The case holds the stator of a small air-cooled spindle motor and keeps both end pieces in line with it. Positions are from its front face.

- Front cap: M36 × 0.75 thread from 1.3 to 6.5 mm, then a 33.96 mm pilot with an O-ring to 11 mm.
- Stator: 33.95 × 48 mm, fitted from the front; its rear end must stop at 67 mm.
- End shield: 32.96 mm pilot from 78.7 to 87 mm, with an O-ring at about 80 mm, and a 40 mm flange that seats on the case's rear end. Three M2.5 tapped holes at 83 mm, at 90, 210 and 330°, take countersunk screws.
- Torque: 1.2 N m peak from the stator; 30 N m when the motor is screwed to its holder with a spanner.
- Inside: air at up to 0.7 bar.
- Outside: chips, warm surroundings, and a 46 mm cylinder to stay within.
- 300 a year.

Stator, shield and cap share one axis, so their seats and the thread are cut in one chucking. Stainless 303 machines well and needs no coating. A 40 mm outside matches the shield's flange and leaves 3 mm of wall over the stator.

The bore is 34 mm for the stator and steps to 33 mm at 67 mm, which gives the stator its stop. Epoxy holds it: 1.2 N m is about 70 N at the bore's wall, spread over thousands of square millimetres.

Four flats, 38 mm across and 20 mm long, take the spanner. They lie over the stator from 47 to 67 mm, where 2 mm of wall remains.

The shield's O-ring has to slide past the three screw holes. A 34 mm groove, 3.2 mm wide, lifts their inner edges out of its way. The holes are countersunk so the heads stay below the surface.

CAD program (build123d, mm):

```python
"""Motor case."""

from collections import namedtuple
from build123d import *

Groove = namedtuple("Groove", "d z0 z1")
Thread = namedtuple("Thread", "male d pitch z0 z1")
MOTOR_D = 40
EDGE = 0.3
LEAD_IN = 0.5
FINE, RELIEF_W = 0.75, 1.3  # pitch of all turned threads, and the width of their reliefs
RELIEF_OVER = 0.3
CASE_L = 87
SEAM = 0.15
CASE_AF, CASE_FLAT_START, CASE_FLAT_L = 38, 47, 20
SIDE_SCREW_AT, SIDE_SCREW_ANGLES = 83, [90, 210, 330]
SIDE_SCREW_HEAD_D = 4.7
SIDE_SCREW_CLEAR = 2.7
SIDE_SCREW_SUNK = 0.15
STATOR_D = 34
STACK_START = 19
STACK_L = 48
SHIELD_SEAT_D = 33
CASE_THREAD_D = 36
stack_end = STACK_START + STACK_L
CASE_THREAD = Thread(False, CASE_THREAD_D, FINE, 0, 6)
CASE_RELIEF = Groove(CASE_THREAD_D + RELIEF_OVER, CASE_THREAD.z1, CASE_THREAD.z1 + RELIEF_W)
SCREW_RELIEF = Groove(SHIELD_SEAT_D + 1, SIDE_SCREW_AT - 1.6, SIDE_SCREW_AT + 1.6)  # the shield's O-ring passes the screw holes untouched
CASE_OUTSIDE = [(MOTOR_D, 0, SEAM), (MOTOR_D, CASE_L, SEAM)]
CASE_BORE = [
    (CASE_THREAD_D, 0, EDGE), (CASE_THREAD_D, CASE_RELIEF.z1), (STATOR_D, CASE_RELIEF.z1, LEAD_IN), (STATOR_D, stack_end),
    (SHIELD_SEAT_D, stack_end), (SHIELD_SEAT_D, CASE_L, EDGE)]


def half_section(outside, bore=None):
    """Half of a turned piece's section, with its corners broken."""
    corners = outside + (bore or [(0, outside[0][1]), (0, outside[-1][1])])[::-1]
    with BuildSketch() as section:
        Polygon(*[(d / 2, z) for d, z, *_ in corners], align=None)
        for d, z, size in (corner for corner in corners if len(corner) == 3 and corner[2]):
            vertex = section.vertices().sort_by_distance((d / 2, z, 0))[0]
            if size > 0:
                chamfer(vertex, size)
            else:
                fillet(vertex, -size)
    return Plane.XZ * section.sketch


def band(d0, d1, z0, z1):
    """Half section of a plain ring between two diameters."""
    return half_section([(max(d0, d1), z0), (max(d0, d1), z1)], [(min(d0, d1), z0), (min(d0, d1), z1)])


def inner_groove(groove):
    return band(0, groove.d, groove.z0, groove.z1)


def radial(r, angle, z):
    """A place on a cylinder, its z pointing out."""
    return Rot(0, 0, angle) * Pos(r, 0, z) * Rot(0, 90, 0)


with BuildPart() as case:
    revolve(half_section(CASE_OUTSIDE, CASE_BORE), Axis.Z)
    for relief in (CASE_RELIEF, SCREW_RELIEF):
        revolve(inner_groove(relief), Axis.Z, mode=Mode.SUBTRACT)
    chamfer(case.edges().filter_by(GeomType.CIRCLE).sort_by_distance((0, 0, SCREW_RELIEF.z0))[0], EDGE)
    with Locations((0, 0, CASE_FLAT_START)), PolarLocations(CASE_AF / 2, 4):
        Box(MOTOR_D, MOTOR_D / 2, CASE_FLAT_L, align=(Align.MIN, Align.CENTER, Align.MIN), mode=Mode.SUBTRACT)
    with Locations(*[radial(MOTOR_D / 2, angle, SIDE_SCREW_AT) for angle in SIDE_SCREW_ANGLES]):
        CounterSinkHole(SIDE_SCREW_CLEAR / 2, SIDE_SCREW_HEAD_D / 2 + SIDE_SCREW_SUNK, MOTOR_D / 4, counter_sink_angle=90)

result = case.part
```
